The lifting gear of a low transport robot needs one base that holds four upright screws in mesh with a central gear; 400 a year, 4.5 kg at most. From the gear's axis, the screws' housings (36 mm spigots) stand at ±114.7 across and ±163.8 mm along, the gearmotor (40 mm spigot) 200 mm forward, four guide tubes at ±162 and ±148, and four supports at ±165 and ±183, both with 14 mm spigots; the gear's own journal has a 22 mm shank, and a battery tray, switchgear, a mast for the limit switches and a speaker sit on top. Two sheet covers over the gears are screwed on from below, 72 and 160 mm out to each side and 12 and 108 mm forward of the axis. One screw carries up to 1.6 kN, or 2.75 kN upward at the lower hard stop, when the tubes press down equally; two 60 mm square wheel motors, 60 mm forward of the axis and starting 65 mm out to each side, dip up to 10 mm below the base's top, and the gears' upper faces turn 17 mm below it.

The gears mesh well only if the screw, pinion and centre seats keep their distances. I therefore put them all in one flat plate and bore them in one set-up. The outline is laser-cut.

12 mm of 6061-T6 weighs about 3.8 kg; steel of the same size would weigh 11 kg and miss the limit. The supports stand about 54 mm from the screws and the guide tubes about 50 mm, so the levers are short, but the bending runs on across the plate from one side's screws to the other's. It is worst at the lower hard stop: 2.75 kN x 50 mm is 138 N m at each screw. In front of the bays the plate is 96 mm long, and a screw's bore leaves 60 mm of it: 138,000 / (60 x 12² / 6) is about 95 MPa, against 240 MPa at yield.

The plate is 360 x 394 mm, with an 80 mm wide tongue forward for the gearmotor. Two bays, 82 mm long, start 56 mm from the centre line. They leave 9 mm at the inner end of each wheel motor and about 10 mm at each side.

Screws for housings, gearmotor and battery posts are countersunk from below, because gears run close under the plate. The centre journal's head is sunk 3 mm into the top. M4 threads hold the switchgear, mast and speaker, and eight blind M3 threads underneath hold the gear covers.

CAD program (CadQuery, mm):

```python
"""Lift base. The origin lies on the floor, midway between the drive wheels, and forward is -y: the gear's axis stands at y = 60, the plate's underside at z = 56."""

import math
import cadquery as cq

NOSE_Y = -318
LENGTH = 756  # the robot's body without its bumpers, from its front at NOSE_Y
MID_Y = NOSE_Y + LENGTH / 2
MODULE = 2
BIG_TEETH = 168
SMALL_TEETH = 32
GEAR_DISTANCE = MODULE * (BIG_TEETH + SMALL_TEETH) / 2
SCREW_ANGLES = (-55, 55, 125, 235)
BASE_Z, BASE_T, BASE_W, BASE_L, BASE_TONGUE_W, BASE_TONGUE_Y, BASE_BAY_X, BASE_BAY_L = 56, 12, 360, 394, 80, -175, 56, 82
BASE_TOP = BASE_Z + BASE_T
SPIGOT_D = 14
BASE_FEET = [(x, MID_Y + y) for x in (165, -165) for y in (-183, 183)]
GUIDES = [(x, MID_Y + y) for x in (162, -162) for y in (-148, 148)]
HOUSING_PILOT = 36
HOUSING_PCD = 52
BOSS_D, BOSS_HEAD_D, BOSS_HEAD_T = 22, 28, 3
ANGLE_BOX_PILOT = 40
ANGLE_BOX_PCD = 52
COVER_SCREWS = [(x, y) for x in (72, 160) for y in (-48, 48)]
MAST_X = 42
MAST_Y = -104
BATTERY_Y = 117
BATTERY_POSTS = [(0, BATTERY_Y + y) for y in (-81, 81)]
SWITCHGEAR_Y, SWITCHGEAR_PITCH, CONTACTOR_X = 228, 42, (58, 20, -18)
SPEAKER_AT = (-57, -96)
CLEAR = {3: 3.4, 4: 4.5, 5: 5.5, 6: 6.6, 8: 9}
PITCH = {3: 0.5, 4: 0.7, 5: 0.8, 6: 1, 8: 1.25, 20: 1.5}
CORE = {3: 2.5, 4: 3.3, 5: 4.2, 6: 5, 8: 6.8}


def polar(radius, angle):
    return radius * math.cos(math.radians(angle)), radius * math.sin(math.radians(angle))


def ring(pcd, count, start=0):
    return [polar(pcd / 2, start + 360 * k / count) for k in range(count)]


def spread(places, spots):
    """Each spot in each of the places."""
    return [(px + x, py + y) for px, py in places for x, y in spots]


SIDES = (1, -1)  # back, front
SCREW_SPOTS = spread([(0, MID_Y)], [polar(GEAR_DISTANCE, a) for a in SCREW_ANGLES])
PINION_Y = MID_Y - GEAR_DISTANCE
MAST_SCREWS = [(MAST_X + 17, MAST_Y + y) for y in (-10, 10)]
SWITCHGEAR_SCREWS = [(x, SWITCHGEAR_Y + s * SWITCHGEAR_PITCH / 2) for x in CONTACTOR_X for s in SIDES]
SPEAKER_SCREWS = [(SPEAKER_AT[0], SPEAKER_AT[1] + s * 28) for s in SIDES]

BASE_THREADS = {4: MAST_SCREWS + SWITCHGEAR_SCREWS + SPEAKER_SCREWS}
COVER_THREADS, COVER_THREAD_L = [(s * x, s * y) for s in SIDES for x, y in COVER_SCREWS], 8
HOUSING_SCREWS = spread(SCREW_SPOTS, ring(HOUSING_PCD, 4, 45))
BASE_SUNK = spread([(0, PINION_Y)], ring(ANGLE_BOX_PCD, 4, 45)) + BATTERY_POSTS + HOUSING_SCREWS

TOP = cq.Workplane("XY", origin=(0, 0, BASE_TOP))
UNDERSIDE = cq.Workplane(cq.Plane(origin=(0, 0, BASE_Z), xDir=(1, 0, 0), normal=(0, 0, -1)))  # its y points forward

base = (
    cq.Workplane("XY", origin=(0, 0, BASE_Z))
    .moveTo(0, MID_Y)
    .rect(BASE_W, BASE_L)
    .extrude(BASE_T)
    .moveTo(0, BASE_TONGUE_Y + 30)
    .rect(BASE_TONGUE_W, 60)
    .extrude(BASE_T)
    .pushPoints([(BASE_BAY_X + 100, 0), (-BASE_BAY_X - 100, 0)])  # bays for the drive motors
    .rect(200, BASE_BAY_L)
    .cutBlind(BASE_T)
    .edges("|Z")
    .fillet(8)
)

base = (
    base.copyWorkplane(TOP)
    .pushPoints(SCREW_SPOTS)
    .hole(HOUSING_PILOT)
    .pushPoints([(0, PINION_Y)])
    .hole(ANGLE_BOX_PILOT)
    .pushPoints(BASE_FEET + GUIDES)
    .hole(SPIGOT_D)
    .pushPoints([(0, MID_Y)])
    .cboreHole(BOSS_D, BOSS_HEAD_D + 1, BOSS_HEAD_T)
    .faces(">Z")
    .edges("%CIRCLE")
    .filter(lambda e: any(abs(2 * e.radius() - d) < 0.01 for d in (HOUSING_PILOT, ANGLE_BOX_PILOT, SPIGOT_D)))
    .chamfer(0.5)
)

for size, spots in BASE_THREADS.items():
    base = base.copyWorkplane(TOP).pushPoints(spots).hole(size)

base = (
    base.copyWorkplane(UNDERSIDE)
    # blind threads, drilled three pitches deeper
    .pushPoints([(x, -y) for x, y in COVER_THREADS])
    .hole(3, COVER_THREAD_L)
    .pushPoints([(x, -y) for x, y in COVER_THREADS])
    .hole(CORE[3], COVER_THREAD_L + 3 * PITCH[3])
    # countersunk holes for ISO 10642 screws
    .pushPoints([(x, -y) for x, y in BASE_SUNK])
    .cskHole(CLEAR[5], 2 * 1.12 * 5, 90)
)

result = base
```
